A small motor turns the camera of a pipe crawler about its long axis. This gear takes the motor's torque to the camera's spindle, and lets go when the camera is knocked. Distances run along the spindle from its shoulder.

- Spindle: a land 14.5 mm across and 5 mm long, behind a shoulder 18 mm across.
- A bought tolerance ring, 14.5 × 16 × 4 mm, sits on that land and slips at 1 N m. It must not creep out.
- Pinion: brass, 15 teeth, module 0.5, 20°, from 0 to 5 mm, on an axis 14 mm from the spindle's.
- The pinion turns at 16 rpm; the camera needs at least 30°/s.
- A fixed plate stands at 7.5 mm.
- Dry gas, light grease. 200 a year.

With the axes 14 mm apart and a pinion of 15 teeth, module 0.5, the gear has 41 teeth. It turns at 16 × 15/41 = 5.9 rpm, or 35°/s.

The ring slips at 1 N m, so no tooth ever sees more than 1000/10.25 = 98 N. Over the 5 mm face that bends a tooth with about 100 MPa, which 303 stainless carries without hardening. It also runs well against a brass pinion. The blank is turned, then hobbed.

The tolerance ring's seat is 16 mm across and 4.1 mm deep, and opens toward the spindle's shoulder. That leaves 1.6 mm of metal under the teeth. At the other end a land of 14.6 mm bore runs on the spindle's last 0.9 mm. It centres the gear, since the springy ring alone would let it run out, and it closes the seat. The ring is then trapped between land and shoulder, as long as the gear itself stays in place. The ring's grip can't keep it there, since that grip is lost while the ring slips: a gear that ended at 5 mm could creep 2.5 mm to the fixed plate, its land would leave the spindle after 0.9 mm, and the ring could follow. So a boss 18 mm across runs on from 5 to 7.2 mm, with the land's 14.6 mm bore carried through it. It meets the plate after 0.3 mm, while 0.6 mm of the land is still on the spindle. The boss is smaller than the teeth's root circle of 19.25 mm, so the hob clears it, and the pinion's tips pass it with 0.75 mm to spare.

The part in CadQuery (millimetres):

```python
"""Rotate gear. Its land centres it on the spindle, and keeps the tolerance ring in; its boss keeps the gear on the spindle. The spindle's shoulder lies at z = -125, and distances from it run toward +z."""

import math
import cadquery as cq

LEAD = 0.3  # lead-in chamfers
THINNING = 0.06  # of a gear tooth, in modules
CLUTCH = (14.5, 16, 4)  # the tolerance ring's inside, outside and width; it slips at 1 N m, before a knock can break a tooth
ROTATE_MODULE = 0.5
SPINDLE_TEETH = 41
ROTATE_GEARS_Y = (-125, -120)
BOSS_D, BOSS_END = 18, -117.8  # it stops the gear at the fixed plate, 0.3 further on, before the land can leave the spindle


def flank(module, teeth, addendum=1.0):
    """(radius, half angle) up one involute flank, 20 degrees."""
    pitch = module * teeth / 2
    base, root, tip = pitch * math.cos(math.radians(20)), pitch - 1.25 * module, pitch + addendum * module
    unwound = lambda r: math.tan(a := math.acos(min(base / r, 1))) - a
    half = (math.pi / 2 - THINNING) / teeth + unwound(pitch)
    return [(r, half - unwound(r)) for r in (root + (tip - root) * k / 6 for k in range(7))]


def toothed(side, teeth, z=0):
    """The outline through one flank repeated all round, with a tooth on x."""
    spot = lambda r, a: (r * math.cos(a), r * math.sin(a))
    step = 2 * math.pi / teeth
    root, half = side[0]
    outline = cq.Workplane("XY", origin=(0, 0, z)).moveTo(*spot(root, -half))
    for a in (step * k for k in range(teeth)):
        up, down = [spot(r, a - h) for r, h in side], [spot(r, a + h) for r, h in side[::-1]]
        outline = (
            outline.spline(up[1:], includeCurrent=True)
            .threePointArc(spot(side[-1][0], a), down[0])
            .spline(down[1:], includeCurrent=True)
            .threePointArc(spot(root, a + step / 2), spot(root, a + step - half))
        )
    return outline.close()


gear = (
    toothed(flank(ROTATE_MODULE, SPINDLE_TEETH), SPINDLE_TEETH, ROTATE_GEARS_Y[0])
    .extrude(ROTATE_GEARS_Y[1] - ROTATE_GEARS_Y[0])
    .faces(">Z").workplane()
    .circle(BOSS_D / 2).extrude(BOSS_END - ROTATE_GEARS_Y[1])
    .faces("<Z").workplane()
    .cboreHole(CLUTCH[0] + 0.1, CLUTCH[1], CLUTCH[2] + 0.1)
    .faces("<Z").edges(cq.selectors.RadiusNthSelector(0)).chamfer(LEAD)
)

result = gear
```
